A 6 mm spray hose comes down inside a drone's upright leg and turns into a level boom. Where it turns, it must not rub on cut metal. The same small part should stop the boom's plastic clamp from sliding or turning on the leg.

Distances are along the boom, from the leg's axis:
- The leg's wall lies from 16.5 to 17.5 mm, with a 12 mm hole.
- The clamp has a 12 mm passage up to 20 mm, where it opens to a flat seat.
- The boom starts on that seat; its bore is 16 mm.
- At 26 mm an M3 x 8 screw comes in from the side through clamp and boom. Its head seats 12.6 mm from the boom's axis.
- The clamp can push down with 30 N in a hard landing.
- Wet inside and out; 1,000 a year.

One turned sleeve does both jobs. Its nose, 11.8 mm across, runs from 15 to 20 mm and so passes right through the leg's wall. There it keys the clamp: 30 N on 11.8 x 1 mm of wall is only 2.5 MPa.

Behind the nose the body grows to 15.75 mm, a slip fit in the boom, and its shoulder rests on the clamp's seat. It ends at 32 mm, which leaves metal on both sides of the screw.

The bore is 7.5 mm, so the hose slides through with 1.5 mm to spare, and 0.7 mm chamfers at both mouths take away the sharp edges.

The wall is 4.1 mm thick where the M3 thread crosses it. The screw's tip ends 4.6 mm from the axis, 0.85 mm short of the bore, so it cannot touch the hose. Anodised 6061-T6 is light and stands the wet.

The model, in build123d:

```python
"""Hose guide. Built about z, which lies along the boom. Its nose keys the clamp to the leg's window and keeps the hose off that edge."""

from build123d import *

LEAD_IN = 0.4
BOOM_WINDOW_D = 12
BOOM_D = 18
BOOM_WALL = 1
BRANCH_SEAT = 20
GUIDE_X = (15, 32)
GUIDE_BORE = 7.5
GUIDE_SCREW_X = 26
CUT = Mode.SUBTRACT


def profile(points, plane=Plane.XZ):
    """A half section to revolve: (radius, z), or (x, radius) on Plane.XY."""
    return plane * Face(Wire.make_polygon([(*p, 0) for p in points]))


def rod(d, start, end, along="z", at=(0, 0), mode=Mode.ADD):
    """A round boss or hole from start to end along an axis, at the two other coordinates."""
    middle, (a, b) = (start + end) / 2, at
    place, rotation = {"x": ((middle, a, b), (0, 90, 0)), "y": ((a, middle, b), (90, 0, 0)), "z": ((a, b, middle), (0, 0, 0))}[along]
    with Locations(place):
        Cylinder(d / 2, abs(end - start), rotation=rotation, mode=mode)


def chamfered(points, *corners, by=LEAD_IN):
    """A half section with the corners of those numbers broken."""
    out = []
    for k, p in enumerate(points):
        if k in corners:
            out += [tuple(Vector(p) + (Vector(points[j % len(points)]) - Vector(p)).normalized() * by)[:2] for j in (k - 1, k + 1)]
        else:
            out.append(p)
    return out


PLUG_R = (BOOM_D - 2 * BOOM_WALL - 0.25) / 2  # of what slips into the boom's ends, where one screw holds it
GUIDE_SECTION = chamfered([
    (GUIDE_BORE / 2, GUIDE_X[0]), (BOOM_WINDOW_D / 2 - 0.1, GUIDE_X[0]), (BOOM_WINDOW_D / 2 - 0.1, BRANCH_SEAT), (PLUG_R, BRANCH_SEAT),
    (PLUG_R, GUIDE_X[1]), (GUIDE_BORE / 2, GUIDE_X[1])], 0, 1, 4, 5, by=0.7)

with BuildPart() as part:
    revolve(profile(GUIDE_SECTION), Axis.Z)
    rod(3, 0, BOOM_D, "y", (0, GUIDE_SCREW_X), CUT)

result = part.part
```
